The stator of a 0.37 kW three-phase motor has 24 slots whose copper coils, at 230 V a phase, must be insulated from the earthed steel core; design the insulation for one slot, 96,000 pieces a year. Measured from the rotor's axis, the slot runs from radius 34.5 mm, where it is 4.85 mm wide, to radius 46.5 mm, where it is 8.0 mm wide with 2.5 mm corner radii, and the core is 70 mm long. Each slot takes 140 wires of 0.5 mm through a 2.2 mm opening toward the bore, which an insulating wedge 4.4 mm wide and 0.5 mm thick then closes from radius 34.5 mm outward; the coils spread sideways from 3 mm beyond each end of the core, and varnish soaks the whole winding.

The wedge sets the thickness. At the slot's narrow end it leaves (4.85 - 4.4) / 2 = 0.22 mm a side, so the liner is 0.2 mm polyester film. The peak voltage is 230 x 1.41 = 325 V, or 1.6 kV per millimetre of film, which polyester withstands with a wide margin. 

The section is a trough that follows both sides and the bottom of the slot, with the same rounded corners. It stays open toward the bore, so that the wires can enter, and the wedge insulates that side afterwards.

The liner is 75 mm long, so 2.5 mm stands out at each end. The wires then bend over film and not over the core's sharp edge, and the film stops 0.5 mm before the coils spread.

As the section is constant, a flat rectangle is die-cut and folded hot, which makes it keep its shape.

CAD program (build123d, mm):

```python
"""Slot liner."""

from math import cos, pi, tan
from build123d import *

CORE_LONG = 70
SLOTS = 24
SLOT_START, SLOT_END, SLOT_ROUND, TOOTH = 34.5, 46.5, 2.5, 4.2
LINER = 0.2
CUFF = 2.5


def outline(points):
    """A face through the points; a third number rounds that corner."""
    with BuildSketch() as flat:
        with BuildLine():
            Polyline([p[:2] for p in points], close=True)
        make_face()
        for x, y, radius in (p for p in points if len(p) == 3):
            fillet(flat.vertices().sort_by_distance((x, y, 0))[0], radius)
    return flat.sketch


def slot_section(start=SLOT_START, inset=0):
    """A slot between parallel teeth"""
    end, corner = SLOT_END - inset, SLOT_ROUND - inset
    near, far = (x * tan(pi / SLOTS) - (TOOTH / 2 + inset) / cos(pi / SLOTS) for x in (start, end))
    return outline([(start, -near), (end, -far, corner), (end, far, corner), (start, near)])


with BuildPart() as liner:
    with BuildSketch(Plane.XY.offset(-CUFF)):
        add(slot_section())
        add(slot_section(SLOT_START - 1, LINER), mode=Mode.SUBTRACT)
    extrude(amount=CORE_LONG + 2 * CUFF)

result = liner.part
```
